Where a spraying drone's landing struts meet the hub, a fitting is needed to join round tube to flat plate. Datum: the point where the strut's axis meets the plate's underside, x pointing the way the strut leans.

- The plate is 3 mm thick and flat. Fastenings can be reached from above it, for x between -31 and -5; elsewhere the strut is in the way.
- The strut is a 19.05 mm tube. It slopes down and outward, 34.2 degrees from vertical, and its end is 12 mm down its own axis. Two struts and the skid between them are one bent tube; the struts spread by 46 degrees.
- The tube must neither turn nor pull out, yet be replaceable after a hard landing.
- In a 3 g landing the fitting passes about 23 N m in the strut's upright plane and 22 N m across it.
- The same fitting serves all four corners.
- 1,200 a year; mud and spray.

A block with a slanted bore and a flat top is work for a mill: at 1,200 a year, 6061-T6 bar and three set-ups need no casting die. The block is 26 mm wide and symmetrical about the strut's upright plane, so one piece fits every corner.

The bore is 19.2 mm, from a floor 12 mm down the axis to the mouth at 50. That gives the tube 38 mm of support. An M4 bolt across it at 23 mm stops turning and pulling. Taking out the bolts alone does not free a leg, as its two ends point 46 degrees apart and cannot leave fixed sockets together. To change it, both fittings are unscrewed from above the plate and come down with the leg; then the bolts come out and the fittings are drawn off.

A pad runs back from the strut, with four M4 threads at x = -25 and -11, y = ±8. Tipping about the pad's edges, the two moments together load the worst screw with about 0.7 kN, which M4 carries easily.

From 31 mm down, the block is reduced to a round neck of 25 mm. Its 2.9 mm wall saves mass, and 32 N m there gives only about 32 MPa.

The model, in CadQuery:

```python
"""Leg socket."""

import math
import cadquery as cq

CLEAR = {3: 3.4, 4: 4.5, 5: 5.5, 6: 6.6}
PITCH = {3: 0.5, 4: 0.7, 5: 0.8, 6: 1}
LEG_LEAN = 26
LEG_SPLAY = 23
STRUT = cq.Vector(math.sin(math.radians(LEG_LEAN)), math.tan(math.radians(LEG_SPLAY)), -math.cos(math.radians(LEG_LEAN))).normalized()
STRUT_TILT = math.degrees(math.acos(-STRUT.z))
SOCKET_W, SOCKET_BORE, SOCKET_PAD, SOCKET_PAD_T = 26, 19.2, 31, 12
SOCKET_FLOOR, SOCKET_BOLT, SOCKET_NECK, SOCKET_MOUTH = 12, 23, 31, 50  # along the strut
SOCKET_SCREWS, SOCKET_NECK_D = [(x, y) for x in (-25, -11) for y in (-8, 8)], 25


def cos(a):
    return math.cos(math.radians(a))


def sin(a):
    return math.sin(math.radians(a))


def tapped(body, points, size, thread):
    """Tapped holes down from the XY plane."""
    top = cq.Workplane("XY").pushPoints(points)
    drilled = top.circle((size - PITCH[size]) / 2).extrude(-(thread + 3 * PITCH[size]))
    threads = cq.Workplane("XY").pushPoints(points).circle(size / 2).extrude(-thread)
    return body.cut(drilled).cut(threads)


def strut_plane(s):
    """Across the strut in a socket's coordinates, looking down the strut."""
    way = cq.Vector(sin(STRUT_TILT), 0, -cos(STRUT_TILT))
    return cq.Plane(origin=way * s, xDir=(0, 1, 0), normal=way)


def on_strut(s, aside):
    return s * sin(STRUT_TILT) + aside * cos(STRUT_TILT), aside * sin(STRUT_TILT) - s * cos(STRUT_TILT)


half = SOCKET_W / 2
heel = on_strut(SOCKET_NECK - 8, -half)
SOCKET_BOLT_AT = strut_plane(SOCKET_BOLT).origin

body = (
    cq.Workplane("XZ")
    .polyline([(-SOCKET_PAD, 0), (half / cos(STRUT_TILT), 0), on_strut(SOCKET_MOUTH, half), on_strut(SOCKET_MOUTH, -half), heel,
               (-SOCKET_PAD, -SOCKET_PAD_T)])
    .close()
    .extrude(half, both=True)
)
body = body.edges("|Y").edges(cq.selectors.NearestToPointSelector((heel[0], 0, heel[1]))).fillet(8)
body = body.edges("|Y").edges(cq.selectors.NearestToPointSelector((-SOCKET_PAD, 0, -SOCKET_PAD_T))).fillet(4)

neck = cq.Workplane(strut_plane(SOCKET_NECK)).circle(SOCKET_W).circle(SOCKET_NECK_D / 2).extrude(SOCKET_MOUTH)
bore = cq.Workplane(strut_plane(SOCKET_FLOOR)).circle(SOCKET_BORE / 2).extrude(SOCKET_MOUTH)
bolt = cq.Workplane("XZ", origin=SOCKET_BOLT_AT.toTuple()).circle(CLEAR[4] / 2).extrude(half, both=True)

body = body.cut(neck).cut(bore)
result = tapped(body, SOCKET_SCREWS, 4, 8.5).cut(bolt)
```
